- The moving plate of a holding brake: springs push it on to a friction disc, a magnet pulls it back.
- Datum: the magnet's pole face. The friction disc, 64 mm across, lies 4.0 mm from it; the plate must travel 0.2 mm.
- Poles: rings of 29 to 44 mm and 62 to 82 mm. The plate lies in an 82 mm bore.
- Six springs, 58 N each, press on radius 36 at 30, 90, 150, 210, 270, 330°.
- Three fixed 6 mm posts on radius 36 at 60, 180, 300° must stop it turning; the plate takes 3 N m.
- Three fixed screw heads, 7 mm across and 4 mm high, on radius 36 at 0, 120, 240°.
- Two 1.2 mm wires pass side by side at 195°, radius 39.25.
- A 26 mm shaft turns through the middle.
- Dry; 3,000 a year.

A gap of 4.0 mm less 0.2 mm of travel leaves 3.8 mm for the plate. That must also be enough iron. Pulling against 348 N takes about 0.81 T over the inner pole's 860 mm², or 0.70 mWb. Crossing the plate at radius 22, it meets 2π × 22 × 3.8 = 525 mm², so 1.3 T. A 3 mm plate would see about 1.7 T, where mild steel nears saturation.

Mild steel suits the magnet. The outline is laser-cut, and both faces are ground, since flatness decides a gap of 0.2 mm. Blackening protects it without building up much thickness.

The plate is 81 mm across with a 29 mm bore, so it covers both poles. Everything fixed passes through notches open to the rim. Those at the posts are 6.4 mm wide: close enough to take the torque, about 28 N each, and loose enough to slide. Those at the screw heads are 8.5 mm and never touch. A 5 mm notch clears the wires.

CAD program (CadQuery, mm):

```python
"""Brake armature; z = 0 is its face toward the magnet, 0.2 from the pole face while the brake is shut."""

import cadquery as cq

RIB_R = 36
BRAKE_BORE = 29
BRAKE_SCREW_ANGLES = (0, 120, 240)
SPACER_ANGLES = (60, 180, 300)
PLATE_D = 81
PLATE_T = 3.8
SPACER_NOTCH_W = 6.4
SCREW_NOTCH_W = 8.5
LEAD_ANGLE = 195
LEAD_SLOT_W = 5
LEAD_NOTCH_R = 37.5


def round_notch(angle, width):
    """A notch in the rim with a round bottom, centred on the rib circle."""
    bottom = RIB_R - width / 2
    return (
        cq.Workplane("XY")
        .center(bottom + 10, 0)
        .slot2D(20, width)
        .extrude(PLATE_T)
        .rotate((0, 0, 0), (0, 0, 1), angle)
    )


lead_notch = (
    cq.Workplane("XY")
    .center(LEAD_NOTCH_R + 10, 0)
    .rect(20, LEAD_SLOT_W)
    .extrude(PLATE_T)
    .edges("|Z")
    .fillet(1)
    .rotate((0, 0, 0), (0, 0, 1), LEAD_ANGLE)
)

armature = (
    cq.Workplane("XY")
    .circle(PLATE_D / 2)
    .circle(BRAKE_BORE / 2)
    .extrude(PLATE_T)
    .cut(lead_notch)
)
for a in BRAKE_SCREW_ANGLES:
    armature = armature.cut(round_notch(a, SCREW_NOTCH_W))
for a in SPACER_ANGLES:
    armature = armature.cut(round_notch(a, SPACER_NOTCH_W))

result = armature
```
